This is the base of a small two-finger gripper. One finger is driven by a servo, the other by gear teeth from the first.

Datum: directly over the middle of the supporting plate; x toward the fingertips, y to the left.
- Supporting plate: 3 mm thick, standing below along x = 0. It has tabs 8 mm wide and 3 mm high at y = ±13, and a captive M3 nut at y = 0.
- Servo: hangs underneath, its shaft at (24.3, 9.2). The case, 22.8 x 12.2 mm, has its middle 5.3 mm behind the shaft; the ear holes lie 14 mm ahead of and behind that middle.
- Second finger: turns on an M3 screw at (24.3, −9.2).
- Servo torque 0.15 N m; load 20 g. Low weight matters, as the arm must lift it.
- 2,000 a year.

One plate can fix both finger axes in a single cut, which matters because the gears need their spacing. It is laser-cut from 3 mm acrylic, light and free of tooling.

The servo goes through a 23.2 x 12.6 mm window and is held by two M2 screws in its ears. The second finger's pivot is a 3.2 mm hole, 18.4 mm from the servo's shaft.

The plate runs from x = −3.8 to 36 and is 39.5 mm wide. The front edge leaves 1.9 mm beyond the forward ear hole; the rear ear hole is 2.3 mm from the nearest tab slot. Both are narrow, and only 1.3 mm is left between each ear hole and the window, but the servo's 0.15 N m puts only 0.15/0.028 = 5.4 N on each ear screw.

Two slots of 3.2 x 8.2 mm take the supporting plate's tabs, and one M3 screw between them pulls the joint together. Four short spare tabs stand out at the sides.

CAD program (CadQuery, mm):

```python
"""Palm. Origin over the middle of the supporting plate, the fingers toward +x."""

import cadquery as cq

T = 3
PLAY = 0.2  # of a tab in its slot
SLOT = T + PLAY
M3_HOLE, M2_HOLE = 3.2, 2.2
CORNER = 2
SERVO_OFFSET = 5.3
EAR_PITCH = 28
WINDOW = (23.2, 12.6)
WRIST_TAB = 4.2
PALM_W = 39.5
PALM_REAR = -3.8
PALM_FRONT = 36
PALM_TAB, PALM_TAB_Y, PALM_SPARE_TABS = 8, 13, (11.6, 26.6)
PIVOT_X, PIVOT_Y = 24.3, 9.2


def ear_holes():
    return [(SERVO_OFFSET + s * EAR_PITCH / 2, 0) for s in (-1, 1)]


def servo_window():
    """Window and ear holes of an MG90S or SG90 whose shaft is at the origin."""
    return (
        cq.Workplane("XY")
        .moveTo(SERVO_OFFSET, 0)
        .rect(*WINDOW)
        .pushPoints(ear_holes())
        .circle(M2_HOLE / 2)
        .extrude(T)
    )


tabs = (
    cq.Workplane("XY")
    .pushPoints([(x, 0) for x in PALM_SPARE_TABS])
    .rect(WRIST_TAB, PALM_W + 2 * T)
    .extrude(T)
)
slots = (
    cq.Workplane("XY")
    .pushPoints([(0, PALM_TAB_Y), (0, -PALM_TAB_Y)])
    .rect(SLOT, PALM_TAB + PLAY)
    .extrude(T)
)
holes = (
    cq.Workplane("XY")
    .pushPoints([(0, 0), (PIVOT_X, -PIVOT_Y)])
    .circle(M3_HOLE / 2)
    .extrude(T)
)
servo = servo_window().rotate((0, 0, 0), (0, 0, 1), 180).translate((PIVOT_X, PIVOT_Y, 0))

palm = (
    cq.Workplane("XY")
    .moveTo((PALM_REAR + PALM_FRONT) / 2, 0)
    .rect(PALM_FRONT - PALM_REAR, PALM_W)
    .extrude(T)
    .edges("|Z")
    .fillet(CORNER)
    .union(tabs)
    .cut(slots)
    .cut(holes)
    .cut(servo)
)

result = palm
```
